Eight pistons on one crossbar must stay level in a pipette, guided only by a central rod of 4.985 mm that slides 15.5 mm in this part; the outermost pistons stand 31.5 mm from the rod and may each be no more than 0.03 mm too high or too low. The part sits on a plastic rail 2 mm thick with a 6.76 mm hole, in a recess of 16.6 mm. Above the rail's top face, a wave washer (10.2 mm bore, 16 mm outside, 30 N) and inside it a return spring (7.0 mm bore, 9 N) press down on it, and the rod's head comes down to 26.5 mm. It works lightly greased, is autoclaved at 121 °C, and is needed 10,000 times a year.

Tilt is clearance divided by length, so the bush is as long as the stroke permits. It stands 25.5 mm above the rail, 1 mm short of the rod's head, and goes 2 mm down through the rail. With a 5.0 mm reamed bore, 0.015 mm / 27.5 mm × 31.5 mm gives 0.017 mm at the outer pistons. An ordinary H7 bore may be 0.012 mm larger, which gives 0.031 mm, too much. The finished bore is therefore held to 5.0 ± 0.004 mm: at most 0.019 mm of clearance, and 0.022 mm at the outer pistons, inside the 0.03 mm allowed.

Such a bore calls for metal. Free-cutting brass turns and reams well, and nickel plating protects it from steam. The plating also narrows the bore: electroless nickel, which coats a deep bore evenly, takes 0.01 mm off the diameter when it is 0.005 mm thick. So the bore is reamed to 5.01 mm, and gauged after plating.

The tube is 6.6 mm outside, which lets the return spring stand round it and leaves a 0.8 mm wall. Its lower end is the spigot that centres it in the rail. A flange of 15.8 × 1.2 mm spreads the load of washer and spring, which clamp it, so no other fastening is needed. The flange must be square to the bore, because it sets the rod's direction. The upper end is chamfered 0.4 mm.

The model, in build123d:

```python
"""Guide bush. Its long bore keeps the piston bar level. A spigot centres it in the frame, and the wave washer clamps its flange there."""

from build123d import *

RAIL = 2
BUSH_BORE, BUSH_D, BUSH_L, BUSH_FLANGE = 5, 6.6, 25.5, (15.8, 1.2)


def turned(*points, mode=Mode.ADD):
    """The outline (radius, height) revolved about z, in the part being built."""
    with BuildSketch(Plane.XZ) as outline:
        Polygon(*points, align=None)
    revolve(outline.sketch, Axis.Z, mode=mode)


(flange, thick), r, bore = BUSH_FLANGE, BUSH_D / 2, BUSH_BORE / 2
with BuildPart() as part:
    turned((bore, -RAIL), (r, -RAIL), (r, 0), (flange / 2, 0), (flange / 2, thick), (r, thick), (r, BUSH_L - 0.4), (r - 0.4, BUSH_L), (bore, BUSH_L))

result = part.part
```
